A robot's wrist body tilts between two prongs. One side hangs on its reducer; you are designing the free-running support on the other, with a drive shaft through its middle. Distances run outward along the tilt axis from the wrist's centre.

The wrist body ends at 35 mm, with a 35 mm H7 bore and eight M3 threads on a 43 mm circle. The prong holds a 61810 bearing (50 × 65 × 7) from 44 to 51 mm; its inner ring's face is 54.8 mm across. On the drive shaft sit a 608 (22 mm outside) from 28.5 to 35.5, a 12 × 19 × 5 seal from 36.5 to 41.5, and a 688 (16 mm outside) from 56.5 to 61.5. A gear pushes the shaft outward with about 10 N. Behind its shim, the gear ends at 22.5; a 33 mm pulley flange turns from 64 on. Radial load is about 150 N, at 5 to 40 °C. Yearly need: 500.

I make this from C45 bar, turned and blackened. The tilt bearing is pressed on with 12 µm of interference; in aluminium, cooling from 20 to 5 °C would take away about 9 µm of it. Steel shrinks with the ring.

Outside, a 34.96 mm pilot enters the wrist body by 9.5 mm. Then comes the 50.012 mm bearing seat, and a 54 mm head that stops the inner ring without touching the outer one. Eight clearance holes run right through from the head, so the M3 screws go in from outside.

Inside, the bore steps down outward: 22.01 mm for the 608, 19 mm for the seal and 16.01 mm for the 688. The gear's push seats the 608 on the first step, and a snap ring holds it from the other side. The second step backs the seal. The 688 has no shoulder, so it floats. A 24 mm nose carries it to 63 mm, 1 mm short of the pulley flange.

CAD program (FreeCAD, mm):

```python
"""Trunnion."""

import FreeCAD as App
import Part
from FreeCAD import Vector
from math import cos, radians, sin, tan

PLAY = 0.04
TIGHT, SLIDING = 0.012, 0.01  # at a bearing seat: the ring that turns under the load is pressed, the other slides
CLEAR = {3: 3.4}
FORK_W = 58
PRONG_SEAT = 44
TILT_W = 35
TILT_BORE = 35
PULLEY_Y = 61.5
INNER_BEARING = 28.5
SEAL_TRACK = 12
TRUNNION_SCREWS = (43, 8)
BEARINGS = {"688": (8, 16, 5), "608": (8, 22, 7), "61810": (50, 65, 7)}
SEALS = {"J6": (SEAL_TRACK, 19, 5)}
SNAP_GROOVE = (0.4, 1.1)  # depth and width


def ring(circle, count, z):
    angles = [radians(360 * k / count) for k in range(count)]
    return [Vector(circle / 2 * cos(a), circle / 2 * sin(a), z) for a in angles]


def chamfered(points, size):
    """A profile of (r, z), counterclockwise, with its square outside corners broken."""
    points = [Vector(r, 0, z) for r, z in points]
    broken = []
    for a, b, c in zip([points[-1]] + points, points, points[1:] + points[:1]):
        before, after = a - b, c - b
        if before.cross(after).y > 0:
            broken += [b + way.normalize() * size for way in (before, after)]
        else:
            broken.append(b)
    return broken


def drill_point(d):
    return d / 2 / tan(radians(59))


SMALL_OD = BEARINGS["688"][1]
LIP, MOUTH = 1.5, INNER_BEARING - 3  # how far the nose runs past the 688, and where the bore opens toward the gear
TRUNNION_HEAD = PRONG_SEAT + BEARINGS["61810"][2]
J6_SHOULDER = INNER_BEARING + BEARINGS["608"][2]
SEAL_BACK = J6_SHOULDER + 1 + SEALS["J6"][2]
BEARING_OD = BEARINGS["608"][1]

# steps of (diameter, from, to), outside and inside, both in rising z
outside = [(TILT_BORE - PLAY, MOUTH, TILT_W),
           (BEARINGS["61810"][0] + TIGHT, TILT_W, TRUNNION_HEAD),
           (54, TRUNNION_HEAD, FORK_W),
           (24, FORK_W, PULLEY_Y + LIP)]
inside = [(BEARING_OD + SLIDING, MOUTH, J6_SHOULDER),
          (SEALS["J6"][1], J6_SHOULDER, SEAL_BACK),
          (SMALL_OD + SLIDING, SEAL_BACK, PULLEY_Y + LIP)]
outer, inner = ([(d / 2, z) for d, *span in steps for z in span] for steps in (outside, inside))
profile = chamfered(outer + inner[::-1], 0.3)
section = Part.Face(Part.makePolygon(profile + profile[:1]))
piece = section.revolve(Vector(0, 0, 0), Vector(0, 0, 1), 360)

# in the bore, for a snap ring
depth, width = SNAP_GROOVE
groove = Part.makeCylinder(BEARING_OD / 2 + depth, width, Vector(0, 0, INNER_BEARING - width))
piece = piece.cut(groove)

# screw holes, drilled in a jig, not on the mill
r = CLEAR[3] / 2
bottom = TILT_W - 1
point = drill_point(CLEAR[3])
for at in ring(*TRUNNION_SCREWS, bottom):
    drill = Part.makeCylinder(r, FORK_W + 1 - bottom, at)
    tip = Part.makeCone(0, r, point, at - Vector(0, 0, point))
    piece = piece.cut(drill.fuse(tip))

result = piece
Part.show(result)
```
